This piece lets a cabinet door clip onto its hinge arm and be adjusted there. Origin: the M4 clamp screw's axis, at the top face of the door plate; x runs toward the hinged edge, y away from the door. The plate offers a nose whose underside starts at (22.65, 0) and a ramp that starts at (-7.65, 0), both rising toward -x at 45 degrees, and an 11.1 mm wide rail between; nose and rail stand 4 mm high. The arm rests at y = 12.5 over the clamp screw, must rock there and slide 2 mm each way, and has cheeks at least 14.7 mm apart. Its adjusting screw, at x = 32.5, ends in a 4 mm neck, 2.2 long from y = 6.6 down, and a 6.4 mm foot; it pushes and pulls. An 11 mm wide release lever turns on a 2.5 mm pin at (-14.0, 7.7), pressed by a 4 mm spring at x = -7.3, round a 2 mm peg that ends at y = 8.4. It swings 13 degrees to release, and may pull with about 170 N. Make 60,000 a year, for steamy rooms.

Everything is tied together by two side walls, 11.4 mm apart inside, so the plate's rail and the lever both fit between them. The outside is 14.5 mm wide at the top, to enter the arm.

Two cross bars with 45 degree faces do the clipping: the front one slides under the nose, the rear one down the ramp. Each face stands 0.15 mm clear along the plate, for casting scatter and plating.

The arm rests on a crown, 8.6 mm long and 0.3 mm lower at its ends, so it can rock while the clamp screw stays in line. That screw has 8 mm of thread in a boss.

A 2 mm thick fork holds the adjusting screw's neck with 0.2 mm of play. Its slot is open, so the neck slides in from the end. A post on the rear bar guides the lever's spring and limits the lever.

Die-cast zinc forms all this in one piece; the pin hole and thread are cut afterwards, and nickel follows.

CAD program (CadQuery, mm):

```python
"""Hinge carrier. Two walls, tied by a fork for the adjusting screw, two bars for the plate and a crown for the arm.
The brief's origin lies at (-64, 1, 0) here; the axes run the same way."""

from math import cos, radians, sin, tan
import cadquery as cq

GAP = 3
DRAFT = 1
PIN_F = cq.Vector(-78, 8.7)
PIN_HOLE = 2.6
CRANK = cq.Vector(-21, 37)
ARM_TOP = 15.5
ARM_ROOF = 2
LAND = ARM_TOP - ARM_ROOF
WING_T = 4
ADJUST_X = -31.5
NECK_D = 4
CLAMP_X = -64
SLIDE = 2
BOSS_D, CLAMP_THREAD, CROWN_L, CROWN_DROP = 7.5, 8, 8.6, 0.3
SOLE = WING_T - GAP
CARRIER_FRONT, CARRIER_END, CARRIER_TOP, CARRIER_W, CARRIER_GAP = -28.5, -81.3, 11.3, 14.5, 11.4
FORK_LOW, FORK_HIGH, FORK_END = 5.6, 7.6, -38
NOSE_X, RAMP_X, BAR_L, BAR_H = -41.5, -71.5, 4, 2.4
LEVER_SWING = 13
LEVER_SEAT, LEVER_PEG_R, LEVER_PEG_L = cq.Vector(-71.3, 10.6), 1, 1.2
BAR_TOP, DECK_LOW = SOLE + BAR_H, CARRIER_TOP - 0.3
DECK_FRONT, DECK_END = CLAMP_X + CROWN_L / 2, CLAMP_X - CROWN_L / 2
FRONT_BAR = [(NOSE_X, SOLE), (NOSE_X - BAR_L, SOLE), (NOSE_X - BAR_L - BAR_H, BAR_TOP), (NOSE_X - BAR_H, BAR_TOP)]
REAR_BAR = [(DECK_END - 0.8, SOLE), (RAMP_X, SOLE), (RAMP_X - BAR_H, BAR_TOP), (DECK_END - 0.8, BAR_TOP)]
M4 = 4
CORED_D = 3


def turned(vector, angle):
    c, s = cos(radians(angle)), sin(radians(angle))
    return cq.Vector(c * vector.x - s * vector.y, s * vector.x + c * vector.y)


def drafted(outline, width, level, angle=DRAFT):
    """The outline as a solid of this width at y = level, which narrows toward +y."""
    half = [(y, width / 2 + (level - y) * tan(radians(angle))) for y in (-2 * GAP, CRANK.y + 1)]
    bar = cq.Workplane("YZ").polyline([(y, -z) for y, z in half] + half[::-1]).close().extrude(100, both=True)
    return outline.extrude(width, both=True).intersect(bar)


def shape(*corners):
    return cq.Workplane("XY").polyline(corners).close()


def carrier_room(side):
    """The room between the carrier's walls, below (-1) or above (1) its cross bars."""
    y = CRANK.y if side > 0 else -GAP
    corners = [(CARRIER_FRONT + 1, FORK_LOW), (FORK_END, FORK_LOW), *FRONT_BAR[:3], (DECK_FRONT, DECK_LOW), (DECK_END, DECK_LOW),
               *REAR_BAR[:3], (RAMP_X - 2 * BAR_H, SOLE), (CARRIER_END - 1, SOLE), (CARRIER_END - 1, y), (CARRIER_FRONT + 1, y)]
    return drafted(shape(*corners), CARRIER_GAP, SOLE if side > 0 else DECK_LOW, -side * DRAFT)


drilled = True

wall = drafted(shape((CARRIER_FRONT, SOLE), (CARRIER_FRONT - 0.2, FORK_HIGH), (FORK_END - 2, FORK_HIGH), (FORK_END - 5, CARRIER_TOP),
                     (CARRIER_END + 0.3, CARRIER_TOP), (CARRIER_END, SOLE)), CARRIER_W, LAND)
bars = (
    cq.Workplane("XY")
    .polyline([(CARRIER_FRONT - 0.2, FORK_LOW), (CARRIER_FRONT - 0.2, FORK_HIGH), (FORK_END, FORK_HIGH), (FORK_END, FORK_LOW)]).close()
    .polyline(FRONT_BAR).close()
    .polyline(REAR_BAR).close()
    .moveTo(DECK_FRONT, LAND - CROWN_DROP)
    .threePointArc((CLAMP_X, LAND), (DECK_END, LAND - CROWN_DROP))
    .lineTo(DECK_END, DECK_LOW)
    .lineTo(DECK_FRONT, DECK_LOW)
    .close()
)
ties = drafted(bars, CARRIER_W, LAND)
stop = PIN_F + turned(LEVER_SEAT + cq.Vector(LEVER_PEG_R, -LEVER_PEG_L) - PIN_F, -LEVER_SWING)

# boss for the clamp screw
boss = (
    cq.Workplane("XZ", origin=(CLAMP_X, DECK_LOW, 0))
    .circle(BOSS_D / 2)
    .extrude(DECK_LOW - (LAND - CLAMP_THREAD), taper=2 * DRAFT)
)
# this post guides the lever's spring and stops the lever
post = (
    cq.Workplane("ZX", origin=(LEVER_SEAT.x, BAR_TOP, 0))
    .circle(LEVER_PEG_R + 0.3)
    .extrude(stop.y - BAR_TOP, taper=2 * DRAFT)
)
slot = (
    cq.Workplane("XZ", origin=(ADJUST_X + SLIDE, FORK_HIGH, 0))
    .slot2D(4 * SLIDE + NECK_D + 0.2, NECK_D + 0.2)
    .extrude(FORK_HIGH - FORK_LOW)
)
clamp_hole = (
    cq.Workplane("XZ", origin=(CLAMP_X, LAND, 0))
    .circle((M4 if drilled else CORED_D) / 2)
    .extrude(CLAMP_THREAD if drilled else CLAMP_THREAD - 1, taper=0 if drilled else 2 * DRAFT)
)

carrier = (
    wall.cut(carrier_room(1))
    .cut(carrier_room(-1))
    .union(ties)
    .union(boss)
    .union(post)
    .cut(slot)
    .cut(clamp_hole)
)
if drilled:
    pin_hole = cq.Workplane("XY", origin=PIN_F.toTuple()).circle(PIN_HOLE / 2).extrude(CARRIER_W, both=True)
    carrier = carrier.cut(pin_hole)

result = carrier
```
